A gear cluster in a robot's gearbox turns on a fixed pin, and this note is about that pin. At fitting, the cluster's axis must be adjustable by at least 0.1 mm toward and away from its mate, then locked, all from behind the motor plate.

Zero is the plate's front face. The plate has a 10 mm bore running back 11 mm, then a 13 mm counterbore, 9 mm deep, to its rear face. The housing has an 11 mm bore, from 74 to 84 mm. Both bores share one axis.

The cluster runs on two needle bearings without inner rings, for a 12 mm track, at 31 to 41 and 60 to 70 mm. A 12 mm thrust washer behind it needs a stop at 27.15 mm; the housing stops the front one.

The needle bearings push sideways with 1.5 kN at 36 mm and 2.8 kN at 65 mm at worst. Oil bath; 200 a year.

Adjustment and bearing track can be one piece if the pin is eccentric. Both end journals, 9.99 and 10.99 mm, lie 0.15 mm off the axis of the 12 mm track. Turning the pin then shifts the cluster up to 0.15 mm either way.

A 4 mm slot in the rear end takes a flat key, 3.9 mm thick and 9 mm wide; screwdriver blades that pass the bore are under 2 mm thick and would sit loose. An M6 thread in the same end takes a lock screw. Its 10 mm head would sink into the 10 mm bore, so a washer, 12.5 mm across and 3 mm thick, goes under it on the counterbore's floor. The screw then draws the 15 mm shoulder against the plate. The other end of that shoulder is the stop for the thrust washer.

The needles run straight on the pin, so the track must be hard and ground. 16MnCr5 allows that and keeps a tough core. With both forces pulling one way, the rear support carries (2,800 × 13 + 1,500 × 42) / 78 = 1,274 N. That bends the pin with 46 N m at 36 mm, or 270 MPa on 12 mm, which the steel stands. The pin is turned first, and the journals are ground off centre.

The part in FreeCAD (millimetres):

```python
"""Layshaft pin. Both journals lie off the axis of the race by the throw.

z = 0 is the pin's rear end; the plate's front face, the brief's zero, is at z = 10.5.
"""

import math
import FreeCAD as App
import Part
from FreeCAD import Vector

SNUG = 0.01
PITCH = {3: 0.5, 4: 0.7, 5: 0.8, 6: 1, 8: 1.25, 10: 1.5, 12: 1.75, 16: 2}

PLATE_X, PLATE_FRONT, GEAR_WALL_X = 60, 80, 153
MESH_X = (82, 96, 110, 134)  # rear faces of the four gear planes
THROW = 0.15


def lathed(d, start, end, chamfered, edge, x=0):
    """A length of round bar along z, with a chamfer on its edges at the given levels."""
    bar = Part.makeCylinder(d / 2, end - start, Vector(x, 0, start))
    rims = [e for e in bar.Edges if any(abs(e.CenterOfMass.z - z) < 1e-6 for z in chamfered)]
    return bar.makeChamfer(edge, rims)


def tapped(d, depth):
    """The tools for a tapped hole from z = 0 upward: thread, drill and drill point."""
    pitch = PITCH[d]
    drill, deep, angle = round(d - pitch + 0.01, 1), depth + 3 * pitch, 140
    tip = round(drill / 2 / math.tan(math.radians(angle / 2)), 3)
    return [
        Part.makeCylinder(d / 2, depth),
        Part.makeCylinder(drill / 2, deep - depth, Vector(0, 0, depth)),
        Part.makeCone(drill / 2, 0, tip, Vector(0, 0, deep)),
    ]


PIN_LOCK = 9
RACE_WASHER_T = 2.75
PIN_X, RACE_X = PLATE_X + PIN_LOCK + 0.5, (MESH_X[2] - RACE_WASHER_T - 0.1, GEAR_WALL_X + 1)
LAYSHAFT_PIN = [(d, x - PIN_X) for d, x in ((10 - SNUG, PLATE_FRONT), (15, RACE_X[0]), (12, RACE_X[1] - 0.5), (11 - SNUG, RACE_X[1] + 9))]
EDGE = 0.3

(rear, first), (collar, shoulder), (race, last), (front, length) = LAYSHAFT_PIN
part = lathed(collar, first, shoulder, (first, shoulder), EDGE).multiFuse([
    lathed(race, shoulder, last, (last,), EDGE),
    lathed(rear, 0, first, (0,), EDGE, THROW),
    lathed(front, last, length, (length,), EDGE, THROW),
]).removeSplitter()

slot = Part.makeBox(4, 16, 2, Vector(-2, -8, 0))  # slot to turn it by
part = part.cut(slot)
for tool in tapped(6, 16):  # lock screw
    part = part.cut(tool)

result = part.removeSplitter()
Part.show(result)
```
